To keep a toy gripper from crushing things, surplus water lifts a spring-loaded piston in a side cylinder. The cylinder has a 10 mm bore, 47 mm from its floor to the flat cap that closes it. The piston carries a rubber seal 5.4 mm long, stretched over a 5.4 mm head on a 3.7 mm neck, and rests with it on the floor. It must be free to lift by 23.5 mm, yet stop before the spring closes up. That spring is 9.2 mm outside, of 0.7 mm wire, about 11 mm long when solid, and pushes between piston and cap with 6 to 13 N. If the system is abused, 8 bar may press the piston against its stop. One per kit, 100,000 a year.

Two lengths decide this piece: the lift it must allow and the spring it must spare.

A central stem ends the stroke by meeting the cap. It reaches 17.5 mm from the seal's seat, so the piston can rise 47 − 17.5 − 5.4 = 24.1 mm, a little over the 23.5 mm asked. The spring then still has 15.9 mm of room, well clear of solid.

The stem is 3.8 mm thick, with a 2.8 mm tip. At 8 bar the piston pushes with 63 N, or about 10 MPa on the tip. It stands inside the coil with 2 mm to spare all round, so it does not guide the long spring. The bore does: it lies only 0.4 mm outside the coil and limits how far that can bow.

The disc is 9.8 mm in the 10 mm bore and 1.5 mm thick, and gives the spring a flat seat. Acetal slides in the bore without grease. All of it is round, so the mould opens along the axis plane with no slides.

CAD program (CadQuery, mm):

```python
"""Relief piston."""

import cadquery as cq

PLAY = 0.2
SMALL = 10
DISC_THICK = 1.5
BUTTON_D, BUTTON_END, BUTTON_BACK, STEM_D = 5.4, -4.4, -2.4, 3.7  # the piston head that the cap is stretched over

H0_STEM = 17.5


def piston(bore):
    """The head that carries the rubber cap; the cap seats on z = 0."""
    button, r = BUTTON_D / 2, (bore - PLAY) / 2
    return (
        cq.Workplane("XZ")
        .polyline([
            (0, BUTTON_END),
            (button - 0.6, BUTTON_END),
            (button, BUTTON_END + 0.6),
            (button, BUTTON_BACK - 0.05),
            (STEM_D / 2, BUTTON_BACK),
            (STEM_D / 2, -0.05),
            (r, 0.05),
            (r, DISC_THICK - 0.1),
            (0, DISC_THICK + 0.1),
        ])
        .close()
        .revolve(360, (0, 0, 0), (0, 1, 0))
    )


def make_relief_piston():
    # the stem, which ends the stroke at the cylinder's flat cap
    stem = (
        cq.Workplane("XZ")
        .polyline([(0, 1), (1.9, 1), (1.9, H0_STEM - 0.5), (1.4, H0_STEM), (0, H0_STEM)])
        .close()
        .revolve(360, (0, 0, 0), (0, 1, 0))
    )
    return piston(SMALL).union(stem)


result = make_relief_piston()
```
